The gas spring that lifts a cargo door pushes with 100 N, square to a post on the bay's front frame. The frame is 9 mm plywood with a 5.5 mm hole for an M5 screw from behind and is solid for 25 mm round that hole; the spring's eye, 6 mm wide, turns on a shoulder screw with a 6 x 10 mm shoulder and an M5 thread, and its middle lies 53.5 mm from the frame's face. Sixty posts a year work in damp and dust.

The push acts 53.5 mm off the frame, which makes 5.4 N m at the plywood. A bare post would dig its edge into the wood, so it gets a flange 36 mm across and 4 thick, which stays within the 25 mm of solid wood.

The shape is round, so I turn it from 6061 bar, which needs no paint to resist damp. A 16 mm stem carries 100 N x 49.5 mm over 398 mm³ at the flange, about 12 MPa.

The post is 50 mm long. At its free end a seat 6.05 mm wide and 3 deep takes the start of the shoulder, so the thread isn't bent. That leaves 7 mm of shoulder for the 6 mm eye, which turns with 1 mm of play. Both ends are threaded M5, 15 mm deep. A 4.2 mm hole right through serves as tapping drill for both.

The part in build123d (millimetres):

```python
"""Frame post."""

from build123d import *

SPRING_POSTS = (24, 50)
POST_D, POST_FLANGE, SPRING_SEAT, POST_THREAD = 16, (36, 4), 3, 15
Z = Vector(0, 0, 1)
ON_BASE = (Align.CENTER, Align.CENTER, Align.MIN)


def on(at, z_dir, x_dir=None):
    """A place with its z axis along z_dir."""
    return Plane(origin=at, x_dir=x_dir, z_dir=z_dir).location


def boss(at, along, d, length, mode=Mode.ADD):
    with Locations(on(at, along)):
        Cylinder(d / 2, length, align=ON_BASE, mode=mode)


def bore(at, along, d, depth):
    boss(at, along, d, depth, Mode.SUBTRACT)


def steps_of(*steps):
    """Adds a turned outline from (diameter, start, end) along z."""
    for d, z0, z1 in steps:
        boss((0, 0, z0), Z, d, z1 - z0)


def break_ends(size=0.5):
    rims = edges().filter_by(GeomType.CIRCLE).group_by(Axis.Z)
    chamfer(rims[0] + rims[-1], size)


long = SPRING_POSTS[1]

with BuildPart() as post:
    steps_of((POST_FLANGE[0], 0, POST_FLANGE[1]), (POST_D, 0, long))
    break_ends()
    bore((0, 0, 0), Z, 4.2, long)
    bore((0, 0, 0), Z, 5, POST_THREAD)
    bore((0, 0, long), -Z, 5, POST_THREAD)
    bore((0, 0, long), -Z, 6.05, SPRING_SEAT)

result = post.part
```
